We need the lower half of the small body behind two LC fibre plugs. It holds the plugs and the cable's crimp post in line; a cover closes it from above on the plane z = 0 and will be cut to suit your fastening.

Datum: x = 0 at the body's front, X forward, z = 0 on the fibre axis.
- Plugs at y = ±3.125: round necks 3.6 mm, x = 0 to -1.4, then flanges 3.9 wide x 4.2 high to x = -2.5.
- Post on the centre line: flange 4.2 square, x = -15.85 to -16.65; behind it a 3.8 mm round stem leaves at x = -18.
- Two 0.5 mm fibres run from plugs to post, bent no tighter than 30 mm. They are free to curve from x = 0.8, inside the plugs, to x = -23.65, inside the post.

The cable pulls rearward with 44 N. The cover's top lies at z = 3.15. Technicians must be able to open the body with a small blade and swap the plugs. Stay within y = ±7 and above z = -4. Flame-retardant, indoors, 200,000 a year, closed by hand.

The body has to close by hand, hold 44 N and open again, so I use snaps and no glue. It is a shallow tray moulded in PA6 V0. Half-round cradles in 1.3 mm end walls take the necks and the stem, and the flanges bear on those walls. A 0.8 mm rib ahead of the post's flange completes its slot.

Two side walls, 0.75 mm thick, rise to z = 3.15, level with the cover's top. Each carries two inward lips, 2.6 mm long with 0.5 mm of reach, sloped on top so that the cover spreads the walls as it goes down. The space between the lips is where a blade can push a wall outward.

A lip is an undercut, so the floor has an opening below each one. The cavity reaches through it to form the lip's underside, and the tool needs no slides. The tray and its side walls have 1° of draft. The rear block's outer faces and the slot for the post's flange are drawn straight, and need 0.5° before the tool is made; the slot then narrows by 0.04 mm at its floor and still clears the flange. The floor is 1 mm thick, and the middle stays open for the fibres' curves.

The model, in FreeCAD:

```python
"""LC lower shell."""

import math

import FreeCAD as App
import Part
from FreeCAD import Vector

snug, running = 0.05, 0.1  # play a side: trapped pieces, sliding pieces; also small steps and chamfers
draft, core_draft = 1.0, 0.5
edge_r = 0.5
lc_pitch = 6.25
neck_d = 3.6
neck_l = 1.4
flange = 4.2
post_flange_l = 0.8
post_d = 3.8
end_wall = neck_l - 2 * snug
post_inset = end_wall + snug
rib_t, rib_bore = 0.8, 3.2
room_h = flange + 2 * snug
shell_l, shell_w, shell_h, shell_wall = 18.0, 12.0, 6.3, 0.75
shell_front_l, shell_rear_l, shell_waist_w, shell_neck_w, shell_rear_w, shell_rear_r = 4.0, 3.0, 8.6, 7.8, 8.6, 1.6
lip_l, lip_pitch, lip_reach, lip_t, lip_window = 2.6, 6.4, 0.5, 0.7, 1.0  # two lips on each side wall
shell_waist = shell_rear_l - shell_l


def both_sides(*corners):
    """An outline that is symmetric about X, from the (x, width) of its corners."""
    return [(x, w / 2) for x, w in corners] + [(x, -w / 2) for x, w in reversed(corners)]


def drafted_prism(corners, height, angle, z=0):
    """An upright prism that narrows by the draft angle, from the corners of its convex outline, counterclockwise."""
    points = [Vector(x, y, z) for x, y in corners]
    bounds = Part.makePolygon(points + points[:1]).BoundBox
    bounds.enlarge(1)
    reach = bounds.DiagonalLength
    prism = Part.makeBox(bounds.XLength, bounds.YLength, height, Vector(bounds.XMin, bounds.YMin, z))
    # trim a block along the sloping plane of each side
    for corner, after in zip(points, points[1:] + points[:1]):
        along = (after - corner).normalize()
        outward = Vector(along.y, -along.x, 0)
        slope = Vector(0, 0, height) - outward * (height * math.tan(math.radians(angle)))
        start = corner - along * reach
        low, high = start - slope, start + slope * 2
        profile = [low, high, high + outward * reach, low + outward * reach, low]
        prism = prism.cut(Part.Face(Part.makePolygon(profile)).extrude(along * (2 * reach)))
    return prism.Solids[0]


def side_wall_frame():
    """Middle of the inner face of the +Y side wall: X along it, Y outward."""
    run, rise = -shell_front_l - shell_waist, (shell_w - shell_waist_w) / 2
    return App.Placement(
        Vector(-shell_front_l - run / 2, shell_w / 2 - rise / 2 - shell_wall, 0),
        App.Rotation(Vector(0, 0, 1), math.degrees(math.atan2(rise, run))),
    )


def side_wall_plan():
    """Corners of the +Y side wall."""
    return [(-shell_front_l, shell_w / 2), (shell_waist, shell_waist_w / 2),
            (shell_waist, shell_waist_w / 2 - shell_wall), (-shell_front_l, shell_w / 2 - shell_wall)]


def post_seat(rear):
    """What a half takes out for a crimp post: the flange's slot, the cradle and the way for the fibres."""
    slot = Part.makeBox(
        post_flange_l + 2 * snug, room_h, room_h, Vector(rear + post_inset - snug, -room_h / 2, -room_h / 2)
    )
    cradle = Part.makeCylinder(post_d / 2 + snug, post_inset, Vector(rear + post_inset, 0, 0), Vector(-1, 0, 0))
    way_l = post_flange_l + snug + rib_t + running
    way = Part.makeCylinder(rib_bore / 2, way_l, Vector(rear + post_inset + way_l, 0, 0), Vector(-1, 0, 0))
    return slot.multiFuse([cradle, way])


def cradles(pitch, d):
    """Seats in a front wall for the necks of two plugs."""
    return [
        Part.makeCylinder(d / 2 + snug, neck_l, Vector(0, y, 0), Vector(-1, 0, 0))
        for y in (-pitch / 2, pitch / 2)
    ]


def shell_room():
    outline = both_sides((-end_wall, shell_w - 2 * shell_wall), (-shell_front_l, shell_w - 2 * shell_wall),
                         (shell_waist, shell_waist_w - 2 * shell_wall))
    room = drafted_prism(outline, room_h / 2, draft)
    return room.multiFuse(cradles(lc_pitch, neck_d) + [post_seat(-shell_l)]).removeSplitter()


def rear_block():
    """The block around the post, with its two upper corners rounded."""
    x, y, z, r = -shell_l, shell_rear_w / 2, shell_h / 2, shell_rear_r
    k = r * (1 - math.sqrt(0.5))
    section = Part.Wire([
        Part.makeLine(Vector(x, 0, 0), Vector(x, y, 0)),
        Part.makeLine(Vector(x, y, 0), Vector(x, y, z - r)),
        Part.Arc(Vector(x, y, z - r), Vector(x, y - k, z - k), Vector(x, y - r, z)).toShape(),
        Part.makeLine(Vector(x, y - r, z), Vector(x, 0, z)),
        Part.makeLine(Vector(x, 0, z), Vector(x, 0, 0)),
    ])
    side = Part.Face(section).extrude(Vector(shell_rear_l + running, (shell_neck_w - shell_rear_w) / 2, 0))
    return side.fuse(side.mirror(Vector(0, 0, 0), Vector(0, 1, 0))).removeSplitter()


def shell_half():
    """A shallow tray with seats for two plugs and the post, drawn above the fibre axis and mirrored below it at the end."""
    tray = drafted_prism(
        both_sides((0, shell_w), (-shell_front_l, shell_w), (shell_waist, shell_waist_w)), shell_h / 2, draft
    )
    # all edges of the flat face but the rear one
    rim = [
        e for e in tray.Edges
        if e.CenterOfMass.z > shell_h / 2 - snug and e.CenterOfMass.x > shell_waist + edge_r
    ]
    tray = tray.makeFillet(edge_r, rim)
    # the rear block widens toward the rear
    return tray.fuse(rear_block()).removeSplitter().cut(shell_room())


def lip_windows():
    """Openings in the lower shell's floor, up to the underside of each lip."""
    frame = side_wall_frame()
    windows = []
    half_l = lip_l / 2 + running
    for x in (-lip_pitch / 2, lip_pitch / 2):
        corners = [frame.multVec(Vector(x + dx, y, 0)) for dx, y in (
            (-half_l, -lip_window), (half_l, -lip_window), (half_l, 2 * snug), (-half_l, 2 * snug))]
        window = drafted_prism([(c.x, c.y) for c in corners], shell_h - lip_t, core_draft, -shell_h / 2)
        windows += [window, window.mirror(Vector(0, 0, 0), Vector(0, 1, 0))]
    return windows


top = shell_h / 2
wall = drafted_prism(side_wall_plan(), top, draft)
frame = side_wall_frame()
for side in (1, -1):
    x = side * lip_pitch / 2 - lip_l / 2
    profile = [frame.multVec(Vector(x, y, z)) for y, z in (
        (2 * running, top - lip_t), (2 * running, top), (0, top),
        (-lip_reach, top - lip_t + running), (-lip_reach, top - lip_t))]
    along = frame.Rotation.multVec(Vector(lip_l, 0, 0))
    lip = Part.Face(Part.makePolygon(profile + profile[:1])).extrude(along)
    wall = wall.fuse(lip)

lower = shell_half().mirror(Vector(0, 0, 0), Vector(0, 0, 1))
shell = lower.multiFuse([wall, wall.mirror(Vector(0, 0, 0), Vector(0, 1, 0))])
result = shell.cut(lip_windows()).removeSplitter()
Part.show(result)
```
